The fixed handlebar of a trainer needs a soft covering on its right half. The bar is 25 mm tube, bent at 60 mm radius. From the centre of its 76 mm upright stem it runs straight out to the side, then through corners at 0 forward, 106 out, 0 up and at 230 back, 138 out, 86 up, to its tip at 25 back, 122 out, 256 up. A pulse sensor sits on the covering's upper side near the tip, with a saddle curved to 18 mm radius; its screw enters the bar 92 mm from the tip, and its lead enters a 5 mm hole at 100 mm. Sweaty hands hold and pull the covering, which must not creep or twist. 4,000 are wanted a year.

A foam sleeve is warm to hold and can follow bends that a rigid moulding couldn't pass. I extrude it straight, cut it to about 475 mm and slide it on, so it needs no mould of its own shape.

The outside is 36 mm, to fill the sensor's saddle. The bore is 24 mm on a 25 mm bar, and this 1 mm of stretch holds the sleeve without glue. The wall is 6 mm before it is stretched.

It starts 44 mm from the stem's centre, 6 mm clear of the stem's side, and ends flush with the bar's tip. One 16 mm hole is pierced through the upper wall, 96 mm from the tip. It spans 88 to 104 mm, so the sensor's screw and its lead both pass through it, and the sensor hides it.

The part in FreeCAD (millimetres):

```python
"""Right bar grip."""

import math

import FreeCAD as App
import Part
from FreeCAD import Vector

Z = Vector(0, 0, 1)
RIGHT = -1
BAR_PATH = [(0, 106, 0), (-230, 138, 86), (-25, 122, 256)]
BAR_D, BAR_GRIP_D, PULSE_BACK, PULSE_LEAD, GRIP_STRETCH = 25, 36, 92, 8, 0.5
BEND_RADIUS = 60
PULSE_HOLE_D, PULSE_HOLE_DEPTH = 16, 9


def sided(path, side):
    return [Vector(x, side * y, z) for x, y, z in path]


def tip(path, side):
    """The free end of a bent tube: z out along the tube, x square to it and upward."""
    before, end = sided(path, side)[-2:]
    way = (end - before).normalize()
    return end, (Z - way * way.z).normalize(), way


def bent(points, radius):
    """A wire through the points, with an arc of the given radius at each corner."""
    edges = []
    start = points[0]
    for before, corner, after in zip(points, points[1:], points[2:]):
        way_in = (corner - before).normalize()
        way_out = (after - corner).normalize()
        half = way_in.getAngle(way_out) / 2
        reach = radius * math.tan(half)
        inward = (way_out - way_in).normalize()
        arc_start = corner - way_in * reach
        arc_mid = corner + inward * (radius / math.cos(half) - radius)
        arc_end = corner + way_out * reach
        edges.append(Part.LineSegment(start, arc_start).toShape())
        edges.append(Part.Arc(arc_start, arc_mid, arc_end).toShape())
        start = arc_end
    edges.append(Part.LineSegment(start, points[-1]).toShape())
    return Part.Wire(edges)


def swept(path, start, radius):
    profile = Part.Wire([Part.Circle(start, Vector(0, -1, 0), radius).toShape()])
    return path.makePipeShell([profile], True, False, 1)


side = RIGHT
wall = (BAR_GRIP_D - BAR_D) / 2 + GRIP_STRETCH
points = sided([(0, 44, 0), *BAR_PATH], side)
path = bent(points, BEND_RADIUS)

tube = swept(path, points[0], BAR_GRIP_D / 2).cut(
    swept(path, points[0], BAR_GRIP_D / 2 - wall)
)

end, up, way = tip(BAR_PATH, side)
at = end + up * (BAR_GRIP_D / 2) - way * (PULSE_BACK + PULSE_LEAD / 2)
pulse_hole = Part.makeCylinder(PULSE_HOLE_D / 2, PULSE_HOLE_DEPTH, at, up * -1)

result = tube.cut(pulse_hole)
Part.show(result)
```
